- Needed: 200,000 a year, to close the gap between an SFP+ plug and its cage against radio noise.
- Datum, mm: x from cage stop to nose, z up from the plug's underside.
- Cage: 14×8.95 inside, mouth at x 0. Contact force 4 to 9 N on each of the four sides, through repeated plugging.
- Plug: seat 13.15 wide, z 0.25 to 8.3, x 3.6 to 11.1, corners R0.6. Behind x 3.6 it is 0.2 deeper. Ahead of the seat the body is 13.55×8.55, and nothing on the seat may stand above that.
- On top, a raised V fills the seat from x 9.7 at the middle to x 11.1 at y ±5.8.
- Underneath, a latch 4.8 wide moves behind x 5.1. Two slots, x 6.55 to 10.25, y 1.1 to 2.45 each side, reach z 1.0.
- Fitted over the nose after the plug is closed. Dry air, 0–70 °C.

The seat leaves only 0.15 mm plus a little for the metal, and the contacts must spring back after each plugging. That points to 301 stainless spring strip, 0.15 mm thick, cut and arched in a progressive die and then wrapped into an open band.

The band opens underneath, where the latch moves. Each end turns up in a hook that snaps into its slot and stops the band both ways along the plug. The front edge is notched for the raised V.

The fingers point back towards the stop, so the cage mouth rides up their slope. There are four on top, three on each side and two wide ones beside the latch. From root to crest they are 2.9 mm long, and they span 14.5 mm free, so each side finger bends about 0.26 mm.

On a rigid root, three side fingers would press with about 9 N. The band gives too, and I estimate 4.5 N, close to the lower limit and still to be tested.

The part in FreeCAD (millimetres):

```python
"""EMI skirt."""

import FreeCAD as App
import Part
from FreeCAD import Vector
from math import cos, radians, sin, tan

HEIGHT = 8.55
SEAM = 4.5
SKIRT_T, SKIRT_R, SKIRT_W, SKIRT_H, SKIRT_END, SKIRT_VEE, VEE_Y = 0.15, 0.6, 13.45, 8.35, 11, 9.6, 5.8
SKIRT_X, FINGER_ROOT = 3.8, 3.6
FINGER_CREST, FINGER_TIP, FINGER_RISE, FINGER_FALL = 0.7, 0.2, 0.55, 0.1
FINGER_SLOT, FINGER_TAPER, FINGER_R = 0.2, 0.35, 0.4
TOP_FINGERS, TOP_PITCH, SIDE_FINGERS, SIDE_PITCH = 4, 3, 3, 2.35
FLAP_Y, UNDER_Y, UNDER_PITCH = 2.65, 4.35, 3.4
HOOK_X = 6.6
HOOK_L = 3.6
HOOK_Y = 2.15
HOOK_LEG = 0.65
HOOK_ANGLE = 60
SKIRT_Z = (HEIGHT - SKIRT_H) / 2


def strip(path, up):
    """The closed outline of a bent sheet, whose middle runs through the points with round bends."""
    runs = [(b - a).normalize() for a, b in zip(path, path[1:])]

    # Ends of the straight runs and middles of the bends, each with the direction there
    stations = [(path[0], runs[0])]
    r = SKIRT_R + SKIRT_T / 2
    for p, d, e in zip(path[1:], runs, runs[1:]):
        half_angle = d.getAngle(e) / 2
        setback = r * tan(half_angle)
        middle = p + (e - d).normalize() * (r / cos(half_angle) - r)
        stations += [(p - d * setback, d), (middle, (d + e).normalize()), (p + e * setback, e)]
    stations.append((path[-1], runs[-1]))

    left = [p + up.cross(d) * (SKIRT_T / 2) for p, d in stations]
    right = [p - up.cross(d) * (SKIRT_T / 2) for p, d in stations]

    edges = []
    for side, other in [(left, right), (right[::-1], left[::-1])]:
        for i in range(0, len(side), 3):
            edges.append(Part.LineSegment(side[i], side[i + 1]).toShape())
            if i + 3 < len(side):
                edges.append(Part.Arc(side[i + 1], side[i + 2], side[i + 3]).toShape())
        edges.append(Part.LineSegment(side[-1], other[-1]).toShape())
    return Part.Face(Part.Wire(edges))


def leaf(points, width):
    """A bent strip of the skirt, whose upper face runs through (x, z) points."""
    path = [Vector(x, -width / 2, z - SKIRT_T / 2) for x, z in points]
    return strip(path, Vector(0, 1, 0)).extrude(Vector(0, width, 0))


def finger(pitch):
    """One tapered spring finger of the skirt, arched up from the outer face at z = 0."""
    root = (pitch - FINGER_SLOT) / 2
    corners = [(SKIRT_X, -root), (SKIRT_X, root), (FINGER_TIP, root - FINGER_TAPER), (FINGER_TIP, FINGER_TAPER - root)]
    wire = Part.makePolygon([Vector(x, y, -1) for x, y in corners + corners[:1]])
    outline = Part.Face(wire).extrude(Vector(0, 0, 2))
    tip_edges = [e for e in outline.Edges if e.BoundBox.ZLength > 1 and e.BoundBox.XMax < FINGER_CREST]
    outline = outline.makeFillet(FINGER_R, tip_edges)
    return leaf(
        [(SKIRT_X, 0), (FINGER_ROOT, 0), (FINGER_CREST, FINGER_RISE), (FINGER_TIP, FINGER_RISE - FINGER_FALL)], pitch
    ).common(outline)


y, low, top = (SKIRT_W - SKIRT_T) / 2, SKIRT_Z + SKIRT_T / 2, SKIRT_Z + SKIRT_H
hook = (HOOK_Y - HOOK_LEG * cos(radians(HOOK_ANGLE)), low + HOOK_LEG * sin(radians(HOOK_ANGLE)))
half = [hook, (HOOK_Y, low), (y, low), (y, top - SKIRT_T / 2)]
band = [Vector(SKIRT_X, a, b) for a, b in half + [(-a, b) for a, b in half[::-1]]]
skirt = strip(band, Vector(1, 0, 0)).extrude(Vector(SKIRT_END - SKIRT_X, 0, 0))

vee = Part.Face(
    Part.makePolygon(
        [
            Vector(SKIRT_VEE, 0, top),
            Vector(SKIRT_END, -VEE_Y, top),
            Vector(SKIRT_END, VEE_Y, top),
            Vector(SKIRT_VEE, 0, top),
        ]
    )
).extrude(Vector(0, 0, -1))
skirt = skirt.cut(vee)

# Each end is cut back to a hook, which snaps into its slot and stops the band both ways
for x0, x1 in [(SKIRT_X, HOOK_X), (HOOK_X + HOOK_L, SKIRT_END)]:
    skirt = skirt.cut(Part.makeBox(x1 - x0, 2 * FLAP_Y, SEAM, Vector(x0, -FLAP_Y, 0)))

fingers = []
top_finger = finger(TOP_PITCH)
for i in range(TOP_FINGERS):
    fingers.append(top_finger.translated(Vector(0, (i - (TOP_FINGERS - 1) / 2) * TOP_PITCH, top)))

for side in (-1, 1):
    side_finger = finger(SIDE_PITCH).rotated(Vector(0, 0, 0), Vector(1, 0, 0), -90 * side)
    for i in range(SIDE_FINGERS):
        z = HEIGHT / 2 + (i - (SIDE_FINGERS - 1) / 2) * SIDE_PITCH
        fingers.append(side_finger.translated(Vector(0, side * SKIRT_W / 2, z)))
    # A wide finger on each side of the latch
    under_finger = finger(UNDER_PITCH).rotated(Vector(0, 0, 0), Vector(1, 0, 0), 180)
    fingers.append(under_finger.translated(Vector(0, side * UNDER_Y, SKIRT_Z)))

result = skirt.multiFuse(fingers).removeSplitter()
Part.show(result)
```
